Two battery packs, 9.8 kg together, ride on this floor under a drone. Landings may reach 3 g, and the legs then pull each box side outward with up to 1.3 kN. From its centre, four 12 mm rods stand at (±102.5, ±45); M6 eye bolts come up into them from below and carry the slung load past the floor. The box sides stand with their outer faces at x = ±165 and take M4 screws at x = ±149.9, y = -120, 0 and 120, on inward flanges that begin at x = ±142.9. The end panels' outer faces are at y = ±152. A pack tray 189 mm wide is hooked under two M4 studs at (±69, -115) and held by M4 thumb screws from above at (±69, 134). Light weight matters, and 60 are made a year.

In a hard landing the packs press on the floor with 9.8 x 9.81 x 3 = 288 N; the slung load bypasses it through the rods. A flat sheet of 5052 aluminium, 2 mm thick, is enough, and laser cutting gives every hole in one step.

It measures 350 x 314 mm. That leaves a rim of 10 mm beyond the sides and 5 mm beyond the ends, which takes knocks before the panels do. Rim and windows are deburred on both faces for bare hands.

The thumb screws come from above, so their two holes are 5.4 mm for press-in M4 nuts. The other M4 holes are 4.5 mm for screws from below, and the eye bolts get 6.6 mm.

Between rods and side flanges the floor only ties the sides together. A slot of 200 x 20 mm on each side leaves 228 mm² for that, at 6 MPa, and saves about 42 g in all, but lets spray in.

The model, in build123d:

```python
"""Box floor. It stands out all round as the rim of the box."""

import math
from build123d import *

CLEAR = {3: 3.4, 4: 4.5, 5: 5.5, 6: 6.6}
BOX_TOP_HALF = 111
BOX_H = 148
BOX_SLOPE = 20
FLOOR_W, FLOOR_L, FLOOR_T = 350, 314, 2
BOX_FOOT_HALF = BOX_TOP_HALF + BOX_H * math.tan(math.radians(BOX_SLOPE))
FLOOR_SCREWS = [(BOX_FOOT_HALF - 15, y) for y in (-120, 0, 120)]
HANGERS = [(x, y) for x in (-102.5, 102.5) for y in (-45, 45)]
SLED_SCREWS, SLED_STUDS = [(-69, 134), (69, 134)], [(-69, -115), (69, -115)]
FLOOR_WINDOW = (122, 26, 200)                           # x, width, length; the slot is cut 6 narrower, 20 wide
DOWN = (Align.CENTER, Align.CENTER, Align.MAX)


def holes(places, d, depth):
    with Locations(*places):
        Cylinder(d / 2, depth, align=DOWN, mode=Mode.SUBTRACT)


def on(z, spots):
    return [Pos(x, y, z) for x, y in spots]


CLINCH_HOLE = 5.4                                       # for a self-clinching M4 nut
ALL_FLOOR_SCREWS = [(side * x, side * y) for side in (1, -1) for x, y in FLOOR_SCREWS]

with BuildPart() as floor:
    with BuildSketch():
        RectangleRounded(FLOOR_W, FLOOR_L, 4)
        with Locations((-FLOOR_WINDOW[0], 0), (FLOOR_WINDOW[0], 0)):
            SlotOverall(FLOOR_WINDOW[2], FLOOR_WINDOW[1] - 6, rotation=90, mode=Mode.SUBTRACT)
    extrude(amount=-FLOOR_T)
    holes(on(0, ALL_FLOOR_SCREWS + SLED_STUDS), CLEAR[4], FLOOR_T)
    holes(on(0, SLED_SCREWS), CLINCH_HOLE, FLOOR_T)
    holes(on(0, HANGERS), CLEAR[6], FLOOR_T)

result = floor.part
```
